A rigid foam float is held sideways between two plastic plates, and on each side an M10 bolt needs something firm in the foam to screw into. The plate is 15 mm thick, lies flat on the foam and has an 11 mm hole; the bolt, of A4 stainless, 40 mm long with a 2 mm washer, reaches 23 mm past the plate's inner face. The hole in the foam can be drilled to suit. If the float's other bolts come loose, each side carries 80 N of lift across the bolt. It stays in sea water for years and the bolt is removed for service. 200 are needed a year.

Foam holds no thread and crushes easily, so the load has to be spread. I turn a plain sleeve from stainless 316 bar, 15.8 mm across and 30 mm long, and bond it with epoxy into a 16 mm hole; that leaves 0.1 mm for the bond line all round. An 80 N side load then presses on the foam with 80 / (16 × 30) = 0.17 MPa on average, and with about four times that at the outer end, where the bolt pulls.

The outer face lies flush with the foam and is wider than the plate's 11 mm hole. When the bolt is tightened, the sleeve is drawn against the plate, and the bond does not carry the clamping force. The M10 thread runs right through, longer than the 23 mm that the bolt uses. A 0.8 mm chamfer at the inner end leads it into the hole. Stainless can seize on stainless, and a seized bolt would turn the sleeve out of its bond, so the bolt goes in with jointing paste on its thread, fresh at each service.

CAD program (OpenSCAD, mm):

```openscad
// Float insert.

$fn = 96;

// chamfers
EDGE = 0.4;
LEAD_IN = 0.8;
INSERT_D = 16;
INSERT_L = 30;

r = INSERT_D / 2 - 0.1;  // bond line

// The outline of the turned piece, as (radius, z).
rotate_extrude()
    polygon([
        [5, -INSERT_L],
        [r - LEAD_IN, -INSERT_L],
        [r, -INSERT_L + LEAD_IN],
        [r, -EDGE],
        [r - EDGE, 0],
        [5, 0]
    ]);
```
